A measuring machine's probe is calibrated on a steel sphere that stands on the table. This part lifts the sphere's stem above its base.

- Below: a steel base, 14 mm thick, with an M8 thread right through.
- Above: a stem 10 mm in diameter, with an M6 thread 10 mm long under its shoulder. The sphere's centre is 72.5 mm above that shoulder.
- The sphere's centre should stand 150 to 180 mm above the base.
- The probe touches with about 0.1 N from any side. This part's bending may move the sphere by no more than 0.1 µm.
- The probe head needs room to come in close under the sphere.
- It is handled daily, with oily hands.
- 200 a year.

Stiffness decides the diameter. I choose 92 mm of height, which puts the sphere's centre at 164.5 mm. At 26 mm diameter the post's bending moves the sphere about 0.3 µm per newton, so 0.03 µm at 0.1 N. A 12 mm bar would be 22 times softer and would move 0.6 µm.

It is turned from C45 bar and blackened. C45 is no stiffer than other steels, but its threads and shoulders stand repeated assembly.

At the foot an M8 spigot, 10 mm long, stays within the 14 mm base. A relief groove under the shoulder lets the full 26 mm face seat, and that wide seat keeps the joint stiff. The top 8 mm taper to a 14 mm face, enough for the stem's 10 mm shoulder, and give the probe head more room. In a solid top the stem would have nothing to screw into, so the middle of the top face has a hole 5 mm in diameter and 15 mm deep, tapped M6 for the first 12 mm. The stem's thread is 10 mm long, so the stem seats on its shoulder with 2 mm of thread to spare. The last 3 mm of the hole take the tap's tapered end.

The part in build123d (millimetres):

```python
"""Sphere post."""

import math
from build123d import *

POST_D = 26
POST_H = 92
SPIGOT_L, RELIEF = 10, 2.5  # threaded ends
STEM_TAP, STEM_DRILL = 12, 15  # depths of the stem's M6 thread and of the hole drilled for it
PITCH = {3: 0.5, 4: 0.7, 5: 0.8, 6: 1, 8: 1.25, 16: 2}
CUT = Mode.SUBTRACT


def sketch_of(outline):
    """The face inside an outline."""
    with BuildSketch() as sketch:
        corners = [p[:2] for p in outline]
        Polygon(*(corners if turning(outline) > 0 else corners[::-1]), align=None)
        for x, y, r in (p for p in outline if len(p) > 2 and p[2] > 0):
            fillet(sketch.vertices().sort_by_distance((x, y, 0))[0], r)
    return sketch.sketch


def turning(outline):
    return math.copysign(1, sum(a[0] * b[1] - b[0] * a[1] for a, b in zip(outline, outline[1:] + outline[:1])))


def turned(profile, mode=Mode.ADD):
    """A profile of (diameter, z) corners, revolved about Z."""
    revolve(Plane.XZ * sketch_of([(p[0] / 2, *p[1:]) for p in profile]), Axis.Z, mode=mode)


def tapped_hole(d):
    """A tapped hole in the top face, drilled at the thread's core; the thread is drawn at its full diameter."""
    core, floor, end = d - PITCH[d], POST_H - STEM_DRILL, POST_H - STEM_TAP
    return [(0, floor), (core, floor), (core, end), (d, end), (d, POST_H), (0, POST_H)]


def threaded_spigot(d):
    """A threaded end under a shoulder at z = 0, with its chamfer and relief."""
    root = d - 1.4 * PITCH[d]
    return [(0, -SPIGOT_L), (root, -SPIGOT_L), (d, (d - root) / 2 - SPIGOT_L), (d, -RELIEF), (root, -RELIEF), (root, 0)]


with BuildPart() as post:
    turned([*threaded_spigot(8), (POST_D, 0), (POST_D, POST_H - 8), (14, POST_H), (0, POST_H)])
    turned(tapped_hole(6), CUT)

result = post.part
```
